Design the loose piece that squeezes an O-ring onto a glass or metal tube in a vacuum coupling. Its underside is the datum.

Below lies the flat end of a steel body, 19.9 to 27.8 mm in diameter. Above, the flat lip of a hand nut, with a 19.5 mm hole, turns as it presses down with up to 635 N. The nut's 28.8 mm bore surrounds the piece; there is room for 4 mm of height.

The tube is 18.95 to 19.15 mm and passes through. The O-ring is AS568-116 in FKM: 18.72 mm bore, 2.62 ± 0.08 mm cord. It needs 18 to 28% squeeze however hard the nut is turned, and must press inward on the tube. At 150 °C it swells by about 6%.

Ports may face sideways, so O-ring and piece must stay together when the nut comes off. Yearly need: 600.

Squeeze that ignores the hand needs a metal stop. The gland is 2.0 mm deep, so the underside lands on the body with the 2.62 mm cord squeezed 24%, or 21 to 26% over the cord's tolerance.

The gland's wall leans in at 45° to a mouth of 23.8 mm, rounded at R0.4. A nominal O-ring, 23.96 mm outside, snaps past and stays; the smallest, about 23.6 mm, is not held and would drop from a sideways port. So each O-ring is tried in its piece, mouth down, before it is fitted, and one that drops out is swapped. Under load the wall turns the O-ring toward the tube. At the root, a groove 26.2 mm across and 1.0 mm wide takes the swelling. A nominal ring fills about 361 of 424 mm³, or 85%, and 90% after 6% swelling.

The outside is 28.5 mm, centred by the nut within 0.15 mm. The 19.3 mm bore clears every tube. A 1.2 mm floor over the gland gives the nut a flat top to slip on, so the O-ring is not twisted.

It is turned in 304 from bar, with gland, bore and outside in one chucking, then tumbled and passivated.

The part in OpenSCAD (millimetres):

```openscad
// Ferrule.

$fn = 96;

TUBE_D = 19.05;
BORE_D = TUBE_D + 0.25;
EDGE = 0.2;  // broken edges
FERRULE_D = 28.5;
FERRULE_T = 3.2;
// the ring snaps in behind the rounded mouth, which presses it onto the tube
GLAND_MOUTH = 23.8;
GLAND_DEPTH = 2.0;
GLAND_SLANT = 45;
GLAND_R = 0.4;
// groove at the gland's root, the ring's room to swell in a bake
SWELL_D = 26.2;
SWELL_W = 1.0;
GLAND_LIP = GLAND_DEPTH - SWELL_W;
GLAND_EDGE_D = GLAND_MOUTH - 2 * GLAND_R * (1 / tan((90 - GLAND_SLANT) / 2) - 1);  // the mouth before it is rounded
GLAND_D = GLAND_EDGE_D + 2 * GLAND_LIP * tan(GLAND_SLANT);  // where the wall meets the groove

// Points of an arc of radius r about c, from angle a to angle b.
function arc(c, r, a, b, steps = 16) =
    [for (i = [0 : steps]) c + r * [cos(a + (b - a) * i / steps), sin(a + (b - a) * i / steps)]];

rotate_extrude()
    polygon(concat(
        // rounded mouth
        arc([GLAND_MOUTH / 2 + GLAND_R, GLAND_R], GLAND_R, 180 - GLAND_SLANT, 270),
        // chamfered outside and bore
        [
            [FERRULE_D / 2 - EDGE, 0],
            [FERRULE_D / 2, EDGE],
            [FERRULE_D / 2, FERRULE_T - EDGE],
            [FERRULE_D / 2 - EDGE, FERRULE_T],
            [BORE_D / 2 + EDGE, FERRULE_T],
            [BORE_D / 2, FERRULE_T - EDGE]
        ],
        // rounded edge between bore and gland
        arc([BORE_D / 2 + EDGE, GLAND_DEPTH + EDGE], EDGE, 180, 270),
        // groove
        [
            [SWELL_D / 2, GLAND_DEPTH],
            [SWELL_D / 2, GLAND_LIP]
        ],
        // rounded edge between groove and wall
        arc([GLAND_D / 2 + GLAND_R * tan((90 - GLAND_SLANT) / 2), GLAND_LIP - GLAND_R],
            GLAND_R, 90, 180 - GLAND_SLANT)
    ));
```
